A fine screw moves this nut, which pushes the ball of a spectrophotometer's grating arm. Origin: screw axis, at the nut's front face; x runs back along the travel, y toward the guide rod, z up.

- Screw: stainless steel, M8 x 0.5, moving the nut 0.0025 mm a motor step.
- Guide rod: 5.98 mm, parallel at y 22, z 0; it keeps the nut from turning.
- The ball pushes toward +x with up to 8 N at z 14, sliding between y -14 and 9.4. It runs on a hard strip, 1 mm thick, lying on the front face over y -20 to 14, z 9 to 18.
- Travel is 58 mm, ended by the nut meeting two fixed faces 83 mm apart, which reach up to z 8. The motor can push 180 N there.
- A 3 mm pin at x 13, y 11 must hang down to z -14, into a sensor whose top is at z -8.
- 1,200 a year.

Thread, guide bore, strip face and sensor pin must keep their places to each other, so one milled block holds them all. Brass C360 runs on a stainless screw without seizing and cuts cleanly at a 0.5 mm pitch.

Its length follows from the stops: 83 - 58 = 25 mm, which gives 50 turns of thread.

The guide bore is 6.1 mm, 0.12 mm over the rod. Across 22 mm that lets the nut turn by 0.12 / 22 rad, which shifts it 0.5 x 0.12 / (22 x 2π) = 0.0004 mm, well under one step.

The front face is 50 mm wide and rises to z 18, so the whole strip is backed. The strip's place begins 1 mm above the fixed faces, and the block itself meets them. The underside lies at z -7, 1 mm above the sensor, and leaves 3 mm of brass below the thread. The pin's hole is reamed to 2.97 mm for a press fit.

The model, in OpenSCAD:

```openscad
// Drive nut. Here the screw axis lies at y -66, z 18, not at the origin;
// x starts at the front face.

$fn = 96;

ARM_Z = 28;
ARM_T = 8;
SCREW_Y = -66;
GUIDE_Y = -44;
SCREW_Z = 18;
NUT_L = 25;
NUT_Y = [-86, -36];
FLAG = [13, -55];
eps = 0.01;

module block(x, y, z)
    translate([x[0], y[0], z[0]])
        cube([x[1] - x[0], y[1] - y[0], z[1] - z[0]]);

// A hole along x, right through the nut.
module drill(d, y, z)
    translate([-eps, y, z])
        rotate([0, 90, 0])
            cylinder(d = d, h = NUT_L + 2 * eps);

difference() {
    block([0, NUT_L], NUT_Y, [11, ARM_Z + ARM_T]);
    drill(8, SCREW_Y, SCREW_Z);
    drill(6.1, GUIDE_Y, SCREW_Z);

    // Blind hole from below, with a conical end.
    translate([FLAG[0], FLAG[1], 11])
        rotate_extrude()
            polygon([[0, -eps], [2.97 / 2, -eps], [2.97 / 2, 8], [0, 8.9]]);
}
```
